Each side of a robot's shoulder has an open cheek that must be closed against chips and coolant mist. Two covers go on every arm, so 800 a year.

Datum: the cheek's milled face and the shoulder axis. The face follows two circles and their tangents: radius 85 round the axis, and radius 55 round a point 82 below it. M4 threads, 9 deep, lie at (±63, 47), (±63, -55) and (0, -130), x across and y up. A gasket squeezed to 0.8 lies between.

On one side a motor's tail, Ø61 on the axis, stands 12 out of the face, and a moving harness beside it up to 15. The cover may stand out 40 at most, because the arm works between door posts. It lies over mains-voltage leads, so it must be earthed if it conducts. Fitters remove it often.

The cover is a domed shell over a moving harness, close to door posts and taken off often. A356 sand casting gives a tough shell without a costly die. The outline and the screw pattern are symmetrical, so one pattern makes both sides. It is cast rim down over a core, then the rim, holes and pockets are milled.

The dome is 27 deep and its wall about 4. With the gasket it stands 27.8 out of the cheek, inside the limit of 40. Over the motor's tail that leaves 0.8 + 27 - 4 - 12 = 11.8 mm. Its flank curves in to a flat top, so there is no edge to catch.

Each M4 head sits on a 4 mm land, in a 14 wide pocket that opens to the side, where chips can be wiped out. One land is left bare for a serrated washer, which earths the cover.

The part in CadQuery (millimetres):

```python
"""Shoulder cover. The origin lies on the shoulder axis in the plane of the milled rim, 0.8 out from the cheek's face; y points up, z out of the cheek."""

from math import asin, cos, degrees, radians, sin, tan
import cadquery as cq

COVER_WALL = 4
STOCK = 2  # machining stock
DRAFT = tan(radians(1))
CLEAR = 4.5
SHOULDER_RIM, SHOULDER_FLAT, SHOULDER_DEPTH = (85, 55, 82), (53, 44, 11), 27  # upper radius, lower radius, drop of the lower centre
SHOULDER_SCREWS = [(63, 47, 37), (-63, 47, 143), (63, -55, -21), (-63, -55, 201), (0, -130, 270)]  # x, y, way of the pocket
SCALLOP, SHOULDER_LAND = 14, 4  # the pockets of the M4 cover screws


def polar(radius, angle, u=0, v=0):
    return (u + radius * cos(radians(angle)), v + radius * sin(radians(angle)))


def teardrop(upper, lower, drop, z):
    """Two circles and their tangents; the lower one lies at (0, -drop)."""
    a = -degrees(asin((upper - lower) / drop))
    return (
        cq.Workplane("XY", origin=(0, 0, z))
        .moveTo(*polar(upper, a))
        .threePointArc((0, upper), polar(upper, 180 - a))
        .lineTo(*polar(lower, 180 - a, 0, -drop))
        .threePointArc((0, -drop - lower), polar(lower, a, 0, -drop))
        .close()
    )


def pocket_shape(width, z, length=20):
    """Round at the screw, open toward +x."""
    return (
        cq.Workplane("XY", origin=(0, 0, z))
        .moveTo(0, width / 2)
        .threePointArc((-width / 2, 0), (0, -width / 2))
        .lineTo(length, -width / 2)
        .lineTo(length, width / 2)
        .close()
    )


def loft(sections):
    return cq.Workplane(obj=cq.Solid.makeLoft([section.val() for section in sections]))


def shoulder_dome(inset=0):
    """Along z from the rim: an elliptic flank that ends in a flat."""
    sections, start, end = [], radians(12), radians(72)
    bottom = -STOCK - bool(inset)
    for k in range(7):
        angle = start + (end - start) * k / 6
        inward, up = (cos(start) - cos(angle)) / (cos(start) - cos(end)), (sin(angle) - sin(start)) / (sin(end) - sin(start))
        upper, lower, drop = [rim + (flat - rim) * inward for rim, flat in zip(SHOULDER_RIM, SHOULDER_FLAT)]
        wall = inset * (1.15 - 0.6 * inward) - 0.4 * (1 - inward)
        sections.append(teardrop(upper - wall, lower - wall, drop, bottom + (SHOULDER_DEPTH - inset - bottom) * up))
    return loft(sections)


def cut_at_screws(body, tool):
    """Cuts the tool at each screw; its x is the way of the pocket."""
    for u, v, way in SHOULDER_SCREWS:
        body = body.cut(tool.rotate((0, 0, 0), (0, 0, 1), way).translate((u, v, 0)))
    return body


# Leaves metal round the cover's screw pockets, with draft.
screw_boss = loft([pocket_shape(SCALLOP + 6 + 4 * DRAFT * z, z) for z in (-STOCK - 2, SHOULDER_DEPTH)])
shoulder_cover_room = cut_at_screws(shoulder_dome(COVER_WALL), screw_boss)

cover = shoulder_dome().cut(shoulder_cover_room)

# rim
rim = cq.Workplane("XY", origin=(-88, -140, -STOCK - 2)).box(176, 228, STOCK + 2, centered=False)
cover = cover.cut(rim)

# screws
screw_hole = cq.Workplane("XY", origin=(0, 0, -1)).circle(CLEAR / 2).extrude(SHOULDER_LAND + 3)
cover = cut_at_screws(cover, screw_hole)

# screw pockets
screw_pocket = pocket_shape(SCALLOP, SHOULDER_LAND).extrude(SHOULDER_DEPTH - SHOULDER_LAND + 1)
cover = cut_at_screws(cover, screw_pocket)

result = cover
```
